Inside a gear spinner, a slow bar carries two planet gears round a central axle; this plate is one of its two faces. Measured from the axle's axis, it holds a flanged ball bearing at the centre (12.7 mm outside, 13.9 mm flange on the inner face) and two posts of 6.33 mm diameter at 21 mm, opposite each other. The posts are clamped by 90 degree countersunk heads, 8 mm across, which must lie flush in the outer face. Loose gears of 11.9 mm radius pass the bar's ends at the same height, on centres 39.5 mm out. It carries only light tooth loads, and the owner sees it turning. The yearly need is 4,000, for use in damp hands.

Passing gears set the length: they reach in to 39.5 − 11.9 = 27.6 mm. The bar's round ends have a 6.1 mm radius and stop at 27.1 mm, 0.5 mm clear, while keeping 1.5 mm of flat face round each countersink.

With light loads, 3 mm aluminium 6061-T6 is ample. The blank is laser-cut and machined, then anodised with the bearing seat masked. The bar widens to 16 mm at the middle, which leaves about 1.7 mm beside the 12.685 mm seat and gives the 13.9 mm flange a full face. That seat goes straight through, as the flange stops the bearing.

A small window on each side, with 2.5 mm rails and 1.2 mm corners, lightens the bar. The post holes are 6.35 mm, countersunk to 8.6 mm so that 8 mm heads sit flush.

The part in CadQuery (millimetres):

```python
"""Carrier plate."""

from math import acos, cos, degrees, radians, sin
import cadquery as cq

bearing_bore = 6.35
bearing_d = 12.7
seat_d = bearing_d - 0.015  # the middle of N6: a light press fit on the R188
thread_d = 4
head_h = 2.3
countersink_d = thread_d + 2 * head_h
module = 1.75
teeth = 12
orbit = module * teeth
plate_t, edge, lead_in = 3, 0.3, 0.2
planets, carrier_end_r, carrier_waist_r, carrier_rail = 2, 6.1, 8, 2.5
boss_r, eye_r, corner_r = 10, 6.8, 1.2  # the ends of the windows


def polar(r, angle):
    return r * cos(radians(angle)), r * sin(radians(angle))


def arms(length, root_r, end_r):
    """Two opposite tapered arms along X with round ends."""
    angle = degrees(acos((root_r - end_r) / length))
    (x0, y0), (x1, y1) = polar(root_r, angle), polar(end_r, angle)
    return (
        cq.Workplane("XY")
        .moveTo(x0, y0)
        .lineTo(length + x1, y1)
        .threePointArc((length + end_r, 0), (length + x1, -y1))
        .lineTo(x0, -y0)
        .threePointArc((0, -root_r), (-x0, -y0))
        .lineTo(-length - x1, -y1)
        .threePointArc((-length - end_r, 0), (-length - x1, y1))
        .lineTo(-x0, y0)
        .threePointArc((0, root_r), (x0, y0))
        .close()
        .extrude(plate_t)
    )


def window(length, root_r, end_r, rail_w):
    """The opening between the boss and the eye, inside the rails."""
    angle = degrees(acos((root_r - end_r) / length))
    # the corners, where the rails meet the boss and the eye
    x0, y0 = polar(boss_r, angle - degrees(acos((root_r - rail_w) / boss_r)))
    x1, y1 = polar(eye_r, angle + degrees(acos((end_r - rail_w) / eye_r)))
    return (
        cq.Workplane("XY")
        .moveTo(x0, y0)
        .lineTo(length + x1, y1)
        .threePointArc((length - eye_r, 0), (length + x1, -y1))
        .lineTo(x0, -y0)
        .threePointArc((boss_r, 0), (x0, y0))
        .close()
        .extrude(plate_t)
        .edges("|Z")
        .fillet(corner_r)
    )


opening = window(orbit, carrier_waist_r, carrier_end_r, carrier_rail)
post_r = orbit
posts = planets

part = (
    arms(orbit, carrier_waist_r, carrier_end_r)
    .cut(opening)
    .cut(opening.mirror("YZ"))
    .faces("|Z")
    .edges()
    .chamfer(edge)
)

# bearing seat
part = (
    part.faces(">Z")
    .workplane(origin=(0, 0, 0))
    .hole(seat_d)
    .edges("%CIRCLE")
    .edges(cq.selectors.BoxSelector((-7, -7, -1), (7, 7, plate_t + 1), boundingbox=True))
    .chamfer(lead_in)
)

# countersunk post holes
result = (
    part.faces(">Z")
    .workplane(origin=(0, 0, 0))
    .polarArray(post_r, 0, 360, posts)
    .cskHole(bearing_bore, countersink_d, 90)
)
```
